A satellite and radio antenna is to stand behind a field robot's rear wall, clear of the steel lid and the load on it. This part holds it there.

Datum: the wall's outer face, on the centreline, at ground level.
- Antenna: 50 mm across, 16 high, 55 g, with a threaded barrel of 16 mm, 14 long, and a ring nut. It needs a level metal surface under its whole base, as high up as possible.
- The lid's rear flap ends at height 398 and stands 1.5 mm behind the wall. The lid must lift straight off; keep the antenna at least 5 mm behind it.
- The antenna's leads enter the wall through a rubber grommet, 19 mm across, at height 370.
- The wall has 4.2 mm holes at height 370, 24 mm either side.
- Jolts of 3 g; rain; people and stems brush past.
- 40 a year.

The antenna wants a metal surface under it, so the bracket is the ground plane too: one strip of 3 mm aluminium 5052, 68 mm wide, cut by laser and bent once.

The shelf's top is at 397 mm, 1 mm below the lid's flap. That is as high as it can go while the lid still lifts off. It reaches 61.5 mm from the wall, with a 16.2 mm hole 35.5 mm out. The antenna then stands 9 mm behind the lid, wholly on metal. Its lower barrel and nut have free room beneath the shelf.

The leg reaches down to 362 mm and would cover the grommet, so it has a slot 20 mm wide, open at the bottom. The leg straddles the grommet, and two rivets hold it, one on each side.

At 3 g the antenna weighs 1.6 N, so load sets nothing here. The shelf's two rear corners are rounded to 15 mm, as they stick out where people and stems pass.

CAD program (OpenSCAD, mm):

```openscad
// Antenna bracket. Its shelf is the antenna's ground plane; its leg straddles the grommet.
//
// x points forward, z up; the origin lies on the ground, on the centreline, 320.5 ahead of the wall's outer face.

$fn = 96;

SIDES = [1, -1];  // left, right
GALV = 1.0;
PLATE = 3.0;
PLATE_R = 4.0;
RIVET_HOLE = 4.2;
LID_REAR = -322;
LID_PLAY = 0.5;
REAR = LID_REAR + GALV + LID_PLAY;
LAMP_HOLE = 16.2;
ANTENNA_X = -356;
SHELF_Z = 397;
SHELF_REAR = -382;
SHELF_R = 15;
BRACKET_HALF = 34;
BRACKET_FOOT = 362;
BRACKET_RIVET_Y = 24;
GROMMET_Z = 370;
GROMMET_HOLE = 14;
eps = 0.1;

function arc(centre, r, from, to, steps = 24) =
    [for (i = [0 : steps])
        let (a = from + (to - from) * i / steps)
        centre + r * [cos(a), sin(a)]];

// The section of the bent sheet, x forward and y up.
module folded() {
    bend = [REAR - PLATE - PLATE_R, SHELF_Z - PLATE - PLATE_R];
    polygon(concat(
        [[REAR, BRACKET_FOOT]],
        arc(bend, PLATE_R + PLATE, 0, 90),
        [[SHELF_REAR, SHELF_Z], [SHELF_REAR, SHELF_Z - PLATE]],
        arc(bend, PLATE_R, 90, 0),
        [[REAR - PLATE, BRACKET_FOOT]]
    ));
}

// The bracket from above, with the shelf's rear corners rounded.
module outline() {
    hull() {
        for (s = SIDES)
            translate([SHELF_REAR + SHELF_R, s * (BRACKET_HALF - SHELF_R)])
                circle(SHELF_R);
        translate([SHELF_REAR + SHELF_R, -BRACKET_HALF])
            square([REAR + eps - SHELF_REAR - SHELF_R, 2 * BRACKET_HALF]);
    }
}

module pierce(d, reach = 8) {
    cylinder(d = d, h = 2 * reach, center = true);
}

module bracket() {
    difference() {
        intersection() {
            rotate([90, 0, 0])
                linear_extrude(2 * (BRACKET_HALF + eps), center = true)
                    folded();
            translate([0, 0, BRACKET_FOOT - eps])
                linear_extrude(SHELF_Z - BRACKET_FOOT + 2 * eps)
                    outline();
        }

        // grommet slot, open at the foot
        hull()
            for (z = [2 * BRACKET_FOOT - GROMMET_Z, GROMMET_Z])
                translate([REAR - PLATE / 2, 0, z])
                    rotate([0, 90, 0])
                        cylinder(d = GROMMET_HOLE + 6, h = PLATE + 2 * eps, center = true);

        // antenna
        translate([ANTENNA_X, 0, SHELF_Z])
            pierce(LAMP_HOLE);

        // rivets
        for (s = SIDES)
            translate([REAR - PLATE, s * BRACKET_RIVET_Y, GROMMET_Z])
                rotate([0, -90, 0])
                    pierce(RIVET_HOLE, 5);
    }
}

bracket();
```
